This half housing carries a drive wheel's motor and gears, and swings about the motor's axis as the wheel's suspension arm. It is used on both sides of the robot, mirrored.

Datum is the motor's axis at its mounting face, z toward the gears, x toward the wheel axle. The motor is 24.4 mm across and 31 long, toward -z, with a 6.4 mm boss and two M3 holes 17 mm apart. Gear pins, 2 x 12 mm, stand at x 11, 25 and 41.8, from z 1. The axle is at x 59.8, in a 688 bearing (16 x 5 mm) centred at z -0.1. Gears fill z 3.3 to 10.7, up to radius 13.8 at the axle. A cover closes the case from z 9.

The 70 mm wheel spans z -1.5 to -23.5. The chassis holds the arm in a 28.4 mm round seat, z -25.7 to -28.3. The bearing sees 36 N. Dust is everywhere. 400,000 a year.

The motor's axis is also the pivot, so I let the case grow a sleeve round the motor and use its end as the journal. The sleeve is 30 mm across up to z -25.4, where a shoulder locates the arm sideways, then 28 mm for the last 4 mm in the chassis seat.

PC-ABS keeps its shape beside a warm motor better than ABS. The walls round the gears are 2.2 mm and the floor 2.4 mm. The joint at z 9 has a lip 1 mm high that laps into the cover and keeps dust out. Three ears take the cover's screws.

The bearing is pressed into a 15.96 mm bore, 5 mm deep, in a boss that reaches into the open wheel. The 2.2 mm nearest the gears widen at 4 degrees to lead the bearing in, so 2.8 mm grip it. There, 36 N over 16 x 2.8 mm is 0.8 MPa, still little for PC-ABS. Pin holes are 0.02 mm tight, and low bosses keep the gears off the floor.

Everything is symmetric about the line of axes, so one mould serves both sides.

The part in build123d (millimetres):

```python
"""Wheel gear case."""

from math import acos, atan2, cos, degrees, hypot, radians, sin
from build123d import *

def toward(centre, radius, angle):
    return centre[0] + radius * cos(radians(angle)), centre[1] + radius * sin(radians(angle))


O = (0, 0)
DRAFT = 1.0
LOW_DRAFT = 0.6
CORNER = 1.0
SMALL_PILOT = 1.85
TIGHT = 0.04
WHEEL_STAGES = [(0.5, 12, 32), (0.5, 15, 41), (0.6, 14, 42), (0.8, 12, 33)]
SHIFT = 0.3
CASE_FLOOR, CASE_JOINT, CASE_H, CASE_WALL, THRUST = 2.4, 9, 14, 2.2, 3.1
PIN_D, PIN_L, EAR_D, MOTOR_END_R = 2, 12, 7.2, 15.2
MOTOR_370 = dict(d=24.4, length=31, shaft=2, reach=6.5, pitch=17, screw=3, boss=6.4, flat=1.5, press=0)
PIN_PRESS = 0.02


def axes(stages):
    return [sum(m * (a + b) / 2 for m, a, b in stages[:k]) for k in range(len(stages) + 1)]


def end_radius(stage):
    return stage[0] * (stage[2] / 2 + 1 - SHIFT) + 0.8 + CASE_WALL


WHEEL_AXES = axes(WHEEL_STAGES)
WHEEL_LOBES = [(0, MOTOR_END_R), (WHEEL_AXES[-1], end_radius(WHEEL_STAGES[-1]))]
WHEEL_EARS = [(15, 12.6), (15, -12.6), (WHEEL_AXES[-1] + 18.2, 0)]
ARM_X = 129.5
WELL_IN = 103.8
SLEEVE_D = 28


def discs(d, *centres):
    return Sketch() + [Face(Wire.make_circle(d / 2)).moved(Location(c)) for c in centres or [O]]


def link(p, r, q, s):
    """Two circles and the tangents between them."""
    way, open_by = degrees(atan2(q[1] - p[1], q[0] - p[0])), degrees(acos((r - s) / hypot(q[0] - p[0], q[1] - p[1])))
    a, b, c, d = toward(p, r, way + open_by), toward(p, r, way - open_by), toward(q, s, way - open_by), toward(q, s, way + open_by)
    edges = [Edge.make_three_point_arc(a, toward(p, r, way + 180), b), Edge.make_line(b, c), Edge.make_three_point_arc(c, toward(q, s, way), d), Edge.make_line(d, a)]
    return Sketch() + Face(Wire(edges))


def prism(sketch, z0, z1, draft=DRAFT, on=Plane.XY):
    """The sketch at height z0, drawn to z1; it narrows on the way by the draft."""
    way, solids = Vector(0, 0, 1 if z1 > z0 else -1), []
    for face in sketch.faces():
        solid = Solid.extrude(face.moved(Location((0, 0, z0))), (0, 0, z1 - z0))
        if draft:
            solid = solid.draft([f for f in solid.faces() if abs(f.normal_at().Z) < 0.5], Plane((0, 0, z0), z_dir=way), draft)
        solids.append(solid.moved(on.location))
    return solids[0] if len(solids) == 1 else Compound(solids)


def pad(sketch, z0, z1, draft=DRAFT, on=Plane.XY):
    add(prism(sketch, z0, z1, draft, on))


def pocket(sketch, z0, z1, draft=DRAFT, on=Plane.XY):
    add(prism(sketch, z0, z1, draft, on), mode=Mode.SUBTRACT)


def holes(d, centres, z0, z1, on=Plane.XY):
    pocket(discs(d, *centres), z0, z1, 0, on)


def cored(d, centres, mouth, end, on=Plane.XY):
    """Holes that tapered pins leave in a moulding."""
    pocket(discs(d, *centres), mouth, end, LOW_DRAFT, on)


def edges_at(shape, z):
    return shape.edges().filter_by(lambda edge: all(abs((edge @ share).Z - z) < 0.001 for share in (0, 0.5, 1)))


def gearbox_plan(lobes):
    return Sketch() + [link((x, 0), r, (u, 0), s) for (x, r), (u, s) in zip(lobes, lobes[1:])]


def gearbox_shapes(lobes, ears):
    """Outline, lap and room of a gearbox."""
    inset = lambda by: gearbox_plan([(x, r - by) for x, r in lobes])
    return inset(0) + discs(EAR_D, *ears), inset, inset(CASE_WALL) - discs(EAR_D - 0.4, *ears)


def gear_case(lobes, ears, pins, motor):
    """The half that carries the motor, with the lip of the lapped joint."""
    outline, inset, room = gearbox_shapes(lobes, ears)
    pad(outline, CASE_JOINT, 0)
    pad(inset(1.2), CASE_JOINT, CASE_JOINT + 1, 0)
    hollow = prism(room, CASE_JOINT + 1, CASE_FLOOR)
    add(hollow.fillet(CORNER, edges_at(hollow, CASE_FLOOR)), mode=Mode.SUBTRACT)
    pad(discs(4.6, *pins), CASE_FLOOR, THRUST, 0)
    holes(PIN_D - PIN_PRESS, pins, (CASE_H - PIN_L) / 2, THRUST)
    cored(SMALL_PILOT, ears, CASE_JOINT + 1, 1.4)
    holes(motor["boss"] + 0.1, [O], 0, CASE_FLOOR)
    holes(motor["screw"] + 0.4, [(0, s * motor["pitch"] / 2) for s in (1, -1)], 0, CASE_FLOOR)


def bearing_seat(x, outer, bore):
    """Takes a ball bearing 5 wide from the gears' side."""
    pad(discs(outer + 4.2, (x, 0)), 0, CASE_FLOOR - 6.2)
    holes(outer - TIGHT, [(x, 0)], CASE_FLOOR - 5, CASE_FLOOR)
    pocket(discs(outer - TIGHT, (x, 0)), CASE_FLOOR - 2.2, CASE_FLOOR, -4)
    cored(bore, [(x, 0)], CASE_FLOOR, CASE_FLOOR - 7)


def pin_places(xs):
    return [(x, 0) for x in xs[1:-1]]


shoulder = WELL_IN + 0.3 - ARM_X
with BuildPart() as case:
    gear_case(WHEEL_LOBES, WHEEL_EARS, pin_places(WHEEL_AXES), MOTOR_370)
    bearing_seat(WHEEL_AXES[-1], 16, 13.5)
    pad(discs(2 * MOTOR_END_R - 0.4), 0, shoulder, LOW_DRAFT)
    pad(discs(SLEEVE_D), shoulder, shoulder - 4, LOW_DRAFT)
    pocket(discs(MOTOR_370["d"] + 0.9), shoulder - 4, 0, LOW_DRAFT)

result = case.part
```
